- Job: end piece of a flexible vacuum hose, between an ISO-K100 port and a thin bellows.
- Heights are from the sealing face. Rim: 130 mm across, 12 mm thick.
- Centring ring: recess 102 mm across, 4.5 mm deep. An O-ring seals around it.
- Claws: groove 115 to 125 mm across, 2 mm deep in the back. Keep 12 to 24 mm free outside 115 mm diameter.
- Wire ring, 3 mm: half-round groove in the rim, centred at 4.5 mm.
- Bellows, 316L, 0.25 mm wall: its cuff, 113.5 mm inside, has its edge at 20.5 mm and bends inward at 0.5 mm inside radius. From 22.6 mm the end flank rises 4 degrees inward to 104 mm diameter, then curls away. The joint is gas-tight, made from outside.
- Load: 1,210 N axially, plus the flank's bending.
- Clear bore: at least 90 mm.
- High vacuum, 150 °C bake.
- 3,000 a year.

Flange and hub are one piece of 304L, which saves a weld and joins well to the 316L cuff. It is turned from hollow bar, claw groove included, and the sealing face is cut last so no jaw marks it.

The hub is 108 mm outside, 3.5 mm clear of the claw groove, with a 99 mm bore. Even the whole 1,210 N would put only 0.8 MPa on its section of 1,463 mm².

A 45 degree flare leads to a lip 113.5 mm across and 2.5 mm long. It starts at 20.1 mm, so 0.4 mm of solid metal shows beyond the cuff's edge for the weld. The lip's corner has the cuff's 0.5 mm radius.

The hub's end is coned at 4 degrees, so the end flank lies flat on it; seat and lip together keep most of its bending off the weld. A 2 mm radius at the bore keeps a sharp edge away from the thin root.

The part in build123d (millimetres):

```python
"""Flange. The sealing face is z = 0, the hub is up."""

from math import radians, tan
from build123d import *

LENGTH = 230  # face to face
CONVOLUTIONS = 20
PITCH = 9
CREST_D = 126
ROOT_D = 100
PLY = 0.25  # one ply, with a lengthwise butt seam
LEAN = 4  # degrees, of every flank
CUFF_D = 114  # the end flank is rolled down over the hub's lip, and welded there
FOLDS = CONVOLUTIONS + 1
BELLOWS_L = FOLDS * PITCH
MEAN_R = (CREST_D + ROOT_D) / 4
SLOPE = tan(radians(LEAN))
FLANGE_D = 130
FLANGE_T = 12
RECESS_D = 102  # takes the lip of the ISO100 centring ring
RECESS_DEPTH = 4.5  # the standard's depth, to a turned floor
CLAW_INNER_D = 115  # groove for the claw clamps
CLAW_OUTER_D = 125
CLAW_DEPTH = 2
WIRE_R = 1.5  # groove for the retaining ring of a bolt collar
WIRE_AT = 4.5  # behind the sealing face
EDGE = 0.3
BORE_D = 99
MOUTH_R = 2
HUB_D = 108
FOOT_R = 0.8
LIP_D = CUFF_D - 2 * PLY  # centres the cuff and backs its weld
LIP_L = 2.5
LIP_R = 0.5  # the cuff bends over it
CUFF_Z = (LENGTH - BELLOWS_L) / 2
LIP_TOP = CUFF_Z + PITCH / 4 - PLY / 2 - (LIP_D / 2 - MEAN_R) * SLOPE
LIP_Z = LIP_TOP - LIP_L
CONE_Z = LIP_Z - (LIP_D - HUB_D) / 2  # 45 degrees
HUB_TOP = LIP_TOP + (LIP_D - BORE_D) / 2 * SLOPE  # the end flank lies on this seat, which keeps its bending off the weld


def round_edges(part, diameter):
    """The round edges of that diameter, from the lowest up."""
    circles = part.edges().filter_by(GeomType.CIRCLE)
    return circles.filter_by(lambda edge: abs(2 * edge.radius - diameter) < 0.01).sort_by(Axis.Z)


with BuildPart() as flange:
    with BuildSketch(Plane.XZ):
        Polygon((RECESS_D / 2, 0), (FLANGE_D / 2, 0), (FLANGE_D / 2, FLANGE_T), (HUB_D / 2, FLANGE_T),
                (HUB_D / 2, CONE_Z), (LIP_D / 2, LIP_Z), (LIP_D / 2, LIP_TOP), (BORE_D / 2, HUB_TOP),
                (BORE_D / 2, RECESS_DEPTH), (RECESS_D / 2, RECESS_DEPTH), align=None)
    revolve(axis=Axis.Z)
    with BuildSketch(Plane.XY.offset(FLANGE_T)):  # claw groove
        Circle(CLAW_OUTER_D / 2)
        Circle(CLAW_INNER_D / 2, mode=Mode.SUBTRACT)
    extrude(amount=-CLAW_DEPTH, mode=Mode.SUBTRACT)
    chamfer([*round_edges(flange, FLANGE_D), round_edges(flange, RECESS_D)[0], round_edges(flange, CLAW_OUTER_D)[-1]], EDGE)
    fillet(round_edges(flange, HUB_D)[0], FOOT_R)
    fillet(round_edges(flange, LIP_D)[-1], LIP_R)
    fillet(round_edges(flange, BORE_D)[-1], MOUTH_R)
    with Locations((0, 0, WIRE_AT)):  # wire groove
        Torus(FLANGE_D / 2, WIRE_R, mode=Mode.SUBTRACT)

result = flange.part
```
